This is the robot's body: an upright box, open at the back, 30 a year, used indoors. Keep it within 200 x 70 x 300 mm. The datum is the middle of its underside.

- Shoulder motors, 22.3 x 11.8 mm with the long side fore and aft, pass through both side walls at mid-depth, 222 mm up. Their ears stay inside.
- The neck, a 25 mm pipe, turns in the middle of the top. Its mount has a 32 mm spigot, 1.2 mm high, to be centred from inside.
- In the front, 193 mm up, are an 11.6 mm sensor lens 58 mm to the robot's right and a 6 mm shaft 58 mm to its left.
- A loudspeaker with a 35 mm opening sits on the left wall, 28 mm up and 7 mm forward.
- The lid's outer face lies 27.5 mm behind the middle. Its three tongues, 20 x 1 mm, enter the floor at 0 and ±72 mm.
- A socket bracket has two tabs, 1.2 x 14 mm, at 34.6 and 57.4 mm left, 10 mm back.

Head and neck weigh 115 g.

One blank of 1.2 mm card, laser cut and folded up from the chest, makes the whole body. At 30 a year a cutting die isn't worth making.

The tray is 180 x 62 x 280 mm. Top and bottom carry the neck and take the lid, so they are rolled into double walls 6 mm thick. Each traps two 45 mm corner wings from the side walls, and locks by a 40 mm tongue in a 45 mm slot at the chest's edge. The box therefore holds itself without glue.

The double top also solves the centring. Its outer ply has a 36 mm hole that clears the pipe, and its inner ply a 32.4 mm hole that locates the spigot. In the same way, the slots for lid and bracket go through the floor's inner ply only, so the underside stays closed.

Servo windows have 0.25 mm of play a side. The loudspeaker gets 19 holes of 5 mm.

The model, in CadQuery:

```python
"""Torso tray."""

from itertools import pairwise
import cadquery as cq

BOARD = 1.2
CREASE = 2 * BOARD  # outside radius of a crease
LIGHT_BOARD = 1  # of the head and the back lid
TORSO_W, TORSO_D, TORSO_H = 180, 62, 280
ROLL = 5 * BOARD  # thickness of a rolled double wall
WING_L, WING_DROP = 45, 0.8  # corner wings inside the rolled walls
LOCK_SLOT_W, LOCK_TONGUE_W, LOCK_PLAY = 45, 40, 0.5
NECK_HOLE = 36
CHEST_HOLE_X, CHEST_HOLE_Z = 58, 193
SENSOR_HOLE, VOLUME_HOLE = 12, 7
SHOULDER_Z = 222
CHEST_IN = -TORSO_D / 2 + BOARD  # y of the chest's inner face
SPEAKER_AT = (-7, 28)  # y and z on the left wall
SOUND_HOLE, SOUND_PITCH = 5, 6.5
SOCKET_X, SOCKET_Z = 46, 22
LID_Y = TORSO_D / 2 - 3.5  # its outer face
LID_PLAY = 0.3
LID_TONGUE_W, LID_TONGUE_X = 20, (-72, 0, 72)
SERVO_L, SERVO_W = 22.3, 11.8
SERVO_WINDOW = (SERVO_L + 0.5, SERVO_W + 0.5)
BUSH_OD = 32
BUSH_PLAY = 0.4
SOCKET_Y = LID_Y - LIGHT_BOARD - LID_PLAY - 2  # the socket's face lies 1.3 under the lid's, so that an elbow plug seats
SOCKET_BRIDGE = (24, SOCKET_Y - CHEST_IN, 2 * (SOCKET_Z - ROLL), 8)
SOCKET_TAB_Y, SOCKET_TAB_L = 10, 14
HALF = BOARD / 2


def creased(workplane, *path):
    """Section of a board whose middle runs along path and is rounded at each corner, as a crease."""
    radius = CREASE - HALF
    path = [cq.Vector(*p) for p in path]
    left = lambda way: cq.Vector(-way.y, way.x) * HALF
    start = path[0] + left((path[1] - path[0]).normalized())
    section = workplane.moveTo(start.x, start.y)
    for side in (path, path[::-1]):  # up one face of the board and back down the other
        ways = [(b - a).normalized() for a, b in pairwise(side)]
        for corner, (before, after) in zip(side[1:], pairwise(ways)):
            run = radius * (after - before).Length / (after + before).Length
            start, end = corner - before * run + left(before), corner + after * run + left(after)
            section = section.lineTo(start.x, start.y).tangentArcPoint((end.x, end.y), relative=False)
        for end in (side[-1] + left(ways[-1]), side[-1] - left(ways[-1])):
            section = section.lineTo(end.x, end.y)
    return section.close()


def both_sides(*half):
    """A path that is symmetric about its second axis, from its half on the plus side."""
    return [*((-u, v) for u, v in reversed(half)), *half]


w, d, h = TORSO_W / 2, TORSO_D / 2, TORSO_H
wing_z = BOARD + WING_DROP + HALF
wall_z = wing_z - HALF + CREASE

# chest, with the top and bottom walls rolled over to the inside
roll = [(CHEST_IN + 0.2, ROLL - HALF), (d - HALF, ROLL - HALF), (d - HALF, HALF), (-d + HALF, HALF)]
tray = creased(cq.Workplane("YZ"), *roll, *((y, h - z) for y, z in reversed(roll))).extrude(w - CREASE, both=True)
tray = tray.union(
    cq.Workplane("XY").pushPoints([(0, 0, HALF), (0, 0, h - HALF)]).box(TORSO_W, TORSO_D - 2 * CREASE, BOARD)
)

# side walls and their corner wings
tray = tray.union(
    creased(
        cq.Workplane("XY", origin=(0, 0, h / 2)), *both_sides((w - HALF, -d + HALF), (w - HALF, d))
    ).extrude(h / 2 - wall_z, both=True)
)
wings = [(w - WING_L, wing_z), (w - HALF, wing_z), (w - HALF, h - wing_z), (w - WING_L, h - wing_z)]
for side in (1, -1):
    tray = tray.union(
        creased(cq.Workplane("XZ"), *((side * x, z) for x, z in wings)).extrude(d - CREASE - BOARD, both=True)
    )

# lock slots, and the tongues of the rolled walls that stand in them
slot = ROLL + LOCK_PLAY
tray = tray.cut(
    cq.Workplane("XY")
    .pushPoints([(0, -d + CREASE / 2, z) for z in (slot / 2, h - slot / 2)])
    .box(LOCK_SLOT_W, CREASE, slot)
)
tray = tray.union(
    cq.Workplane("XY")
    .pushPoints([(0, -d + CREASE, z) for z in (ROLL - HALF, h - ROLL + HALF)])
    .box(LOCK_TONGUE_W, 2 * CREASE, BOARD)
)

top = cq.Workplane("XY", origin=(0, 0, h))
tray = tray.cut(top.circle(NECK_HOLE / 2).extrude(-ROLL / 2))
top = cq.Workplane("XY", origin=(0, 0, h))
tray = tray.cut(top.circle((BUSH_OD + BUSH_PLAY) / 2).extrude(-ROLL))  # the inner ply centres the turn mount

# slots in the floor's inner ply for the lid and the socket's bridge
tray = tray.cut(
    cq.Workplane("XY", origin=(0, 0, ROLL))
    .pushPoints([(x, LID_Y - LIGHT_BOARD / 2) for x in LID_TONGUE_X])
    .rect(LID_TONGUE_W + 4 * LID_PLAY, LIGHT_BOARD + 2 * LID_PLAY)
    .extrude(-BOARD)
)
tab_x = (SOCKET_BRIDGE[0] - BOARD) / 2
tray = tray.cut(
    cq.Workplane("XY", origin=(0, 0, ROLL))
    .pushPoints([(SOCKET_X - tab_x, SOCKET_TAB_Y), (SOCKET_X + tab_x, SOCKET_TAB_Y)])
    .rect(BOARD + LID_PLAY, SOCKET_TAB_L + LID_PLAY)
    .extrude(-BOARD)
)

tray = tray.cut(
    cq.Workplane("XZ", origin=(0, -d, 0))
    .moveTo(-CHEST_HOLE_X, CHEST_HOLE_Z)
    .circle(SENSOR_HOLE / 2)
    .moveTo(CHEST_HOLE_X, CHEST_HOLE_Z)
    .circle(VOLUME_HOLE / 2)
    .extrude(-BOARD)
)
tray = tray.cut(cq.Workplane("YZ", origin=(0, 0, SHOULDER_Z)).rect(*SERVO_WINDOW).extrude(w, both=True))

# sound holes
sound = cq.Workplane("YZ", origin=(w, *SPEAKER_AT)).circle(SOUND_HOLE / 2)
for ring in (1, 2):
    sound = sound.polarArray(ring * SOUND_PITCH, 0, 360, 6 * ring).circle(SOUND_HOLE / 2)
tray = tray.cut(sound.extrude(-BOARD))

result = tray
```
